Between a pool robot's front wheel and its brush, an intermediate gear speeds the brush up to about 1.7 times wheel speed. Wheel and brush share one axis; this gear turns on a fixed plastic pin 49.5 mm away. Measure outward from the inner face of the brush gear: that gear has 40 teeth, module 1.5, and lies at 0 to 8 mm; the wheel's gear has 48 teeth, module 1.5, at 15 to 23 mm, with a larger drum beyond. A wall at 10 to 13 mm has a 33.2 mm hole round the pin. The pin is 10 mm across at 0 and 9.5 mm at its end, 23.5 mm. A 14 mm shoulder at its root, at -0.3 mm, and a 13 mm boss of the outer cover, against its end, keep the gear in place. The wheel's teeth give 24 N in running and 146 N if the brush jams. Grit and water reach it. 30,000 a year.

Both meshes have the same centre distance, so the tooth sums must match: 48 + 18 = 40 + 26 = 66. With 18 teeth at the wheel and 26 at the brush, the ratio is 48/18 x 26/40 = 1.73.

I mould both gears in one piece of acetal, which runs wet and unlubricated. The small teeth mesh over 6.7 mm and end short of the wheel's drum. They see 24 / (6.7 x 1.5 x 0.31) = 8 MPa in running. A jam brings 47 MPa, which acetal stands briefly, not for long, so the drive has to cut out.

The neck between the gears is 32 mm across. It fills the wall's hole to about 0.6 mm a side, which keeps coarse grit from the inner mesh, and the 30 mm outer gear still passes through.

A solid piece of that size would shrink unevenly and spoil the teeth. It is cored from both ends, leaving rims and hub of 2 to 3 mm joined by a web. The bore follows the pin's taper with about 0.35 mm of play.

The part in build123d (millimetres):

```python
"""Lay gear."""

import math
from functools import cache
from build123d import *

WALL = 2.5
DRAFT = 0.6
SLOPE = math.tan(math.radians(DRAFT))
GEAR_X, BACKLASH = 158, 0.3  # the wheel's gear starts at GEAR_X; all sizes in _X count outward from the robot's middle
MODULE = 1.5
GEAR_W = 8
LAY_PINION_TEETH = 18
LAY_TEETH = 26
PLAY = 0.3
PIN_D, PIN_END_X = 10, 166.5  # stub axle of the lay gear
INNER_GEAR_X = 143


def cos(degrees):
    return math.cos(math.radians(degrees))


def sin(degrees):
    return math.sin(math.radians(degrees))


def polygon(points, plane=Plane.XY):
    """A face that looks along the plane's normal."""
    clockwise = sum((b[0] - a[0]) * (b[1] + a[1]) for a, b in zip(points, [*points[1:], points[0]])) > 0
    return Face(Wire.make_polygon([plane.from_local_coords(p) for p in (points[::-1] if clockwise else points)]))


def cone(x, y, z0, z1, d0, d1):
    plane = Plane((x, y, z0), x_dir=(1, 0, 0), z_dir=(0, 0, z1 - z0))
    return Solid.make_cylinder(d0 / 2, abs(z1 - z0), plane) if d0 == d1 else Solid.make_cone(d0 / 2, d1 / 2, abs(z1 - z0), plane)


def post(x, y, z0, z1, d):
    """A boss, or the core pin of a bore, from its root at z0 to its tip at z1, where it is d across."""
    return cone(x, y, z0, z1, d + 2 * SLOPE * abs(z1 - z0), d)


def ring(*profile):
    """A solid of revolution about z from (radius, height) corners."""
    return Solid.revolve(polygon(profile, Plane.XZ), 360, Axis.Z)


def gear(teeth, z=0, module=MODULE, less=0):
    """An involute spur gear of 20 degrees, with a tooth on +x; less is taken off all round, for draft."""
    pitch = module * teeth / 2
    base, root, tip = pitch * cos(20), root_radius(teeth, module) - less, pitch + module - less
    involute = lambda r: math.degrees(math.tan(a := math.acos(min(base / r, 1))) - a)
    half = lambda r: 90 / teeth - math.degrees(BACKLASH / 4 / pitch + less / base) + involute(pitch) - involute(r)
    at = lambda r, a: Vector(r * cos(a), r * sin(a), z)
    foot, edges = max(base, root), []
    for k in range(teeth):
        a, b = 360 * k / teeth, 360 * (k + 1) / teeth
        rise, fall = ([at(r, a + s * half(r)) for r in (foot, pitch, tip)] for s in (-1, 1))
        edges += [Edge.make_three_point_arc(*rise), Edge.make_line(rise[2], fall[2]), Edge.make_three_point_arc(*fall[::-1])]
        edges.append(Edge.make_three_point_arc(fall[0], at(root, (a + b) / 2), at(foot, b - half(foot))) if foot > root
                     else Edge.make_line(fall[0], at(foot, b - half(foot))))
    return Face(Wire(edges))


def root_radius(teeth, module=MODULE):
    return module * (teeth / 2 - 1.25)


GEAR_SIDE = 1
GEAR_BORE = PIN_D + PLAY
GEAR_FACE = GEAR_W - GEAR_SIDE
LAY_GEAR_L = PIN_END_X - INNER_GEAR_X - PLAY


@cache
def make_lay_gear():
    neck, hub = GEAR_X - INNER_GEAR_X - GEAR_SIDE, GEAR_BORE / 2 + 2.3
    with BuildPart() as lay:
        extrude(gear(LAY_TEETH), GEAR_W, dir=(0, 0, 1))
        add(cone(0, 0, GEAR_W, neck, 32.3, 31.7))
        extrude(gear(LAY_PINION_TEETH, neck), GEAR_FACE + GEAR_SIDE - PLAY, dir=(0, 0, 1))
        add(ring((hub - 0.1, -0.1), (15, -0.1), (14.9, GEAR_W - WALL), (13.5, GEAR_W - WALL), (13.4, neck - WALL), (hub + 0.1, neck - WALL)), mode=Mode.SUBTRACT)
        add(cone(0, 0, neck + 1, LAY_GEAR_L, 18.8, 19), mode=Mode.SUBTRACT)
        add(post(0, 0, neck + 1, LAY_GEAR_L, 2 * hub))
        add(post(0, 0, -1, LAY_GEAR_L, GEAR_BORE - 0.45), mode=Mode.SUBTRACT)
    return lay.part


result = make_lay_gear()
```
